Along the front of a welding table, four of these hold down the edge of a sheet and then turn aside by hand, so that a stiff panel can be lifted out. 48 a year.

Datum: the carrier's top face, at the edge of the copper plate that lies on it. The copper's face is 27 mm up, and the work is 2 mm thick.
- Pivot: a shoulder screw, 10 mm in diameter with a 16 mm shoulder, 39 mm outside the edge. A disc spring under its head is 1 mm high as fitted and presses with 650 N.
- Stop: a 6 mm pin, 8 mm proud, set 15.5 mm sideways and 15.5 mm inward from the pivot. It must end a 90 degree swing both ways.
- Hold-down: a spring plunger, M12 x 28, up to 53 N, standing vertically 16 mm inside the edge, with its body's lower face 32.7 mm up.

Expect weld spatter and daily handling.

The part links a pivot outside the copper to a plunger above it, so its side view is a Z. That shape comes from bright bar 25 mm wide with one step milled from each side. S235 is strong enough for 53 N, and zinc plating protects it.

The foot is 15 mm thick, which leaves the disc spring 1 mm under the screw's head. With a half width of 12.5 mm plus the pin's 3 mm radius, the same flank meets the stop pin at 15.5 mm in both positions, 90 degrees apart.

The upright's inner corners swing on a radius of √(35² + 12.5²) = 37.2 mm and so pass the copper, 39 mm away. The arm is 17 mm deep and starts at 45 mm, clear of the work, with the M12 thread right through.

The plunger tips the block about its rear edge with 53 N x 72 mm = 3.8 N·m; the spring resists with 650 N x 17 mm = 11 N·m.

The part in FreeCAD (millimetres):

```python
"""Swing locator."""

import FreeCAD as App
import Part
from FreeCAD import Vector

LOCATOR_W, LOCATOR_H, LOCATOR_ARM, LOCATOR_FOOT, LOCATOR_HOLE, PLUNGER_Y = 25, 62, 17, 15, (0, -39, 0), 16
SHOULDER_D = 10


def z_block(high, arm):
    """A block that stands on the carrier and reaches over the copper's edge."""
    corners = [(-56, 0), (-4, 0), (-4, high - arm), (28, high - arm), (28, high), (-22, high), (-22, LOCATOR_FOOT), (-56, LOCATOR_FOOT)]
    points = [Vector(-LOCATOR_W / 2, y, z) for y, z in corners]
    profile = Part.Face(Part.makePolygon(points + points[:1]))
    block = profile.extrude(Vector(LOCATOR_W, 0, 0))
    hole = Part.makeCylinder((SHOULDER_D + 0.1) / 2, LOCATOR_FOOT, Vector(*LOCATOR_HOLE))
    return block.cut(hole)


PLUNGER_D = 12

plunger_hole = Part.makeCylinder(PLUNGER_D / 2, LOCATOR_ARM, Vector(0, PLUNGER_Y, LOCATOR_H - LOCATOR_ARM))

result = z_block(LOCATOR_H, LOCATOR_ARM).cut(plunger_hole)
Part.show(result)
```
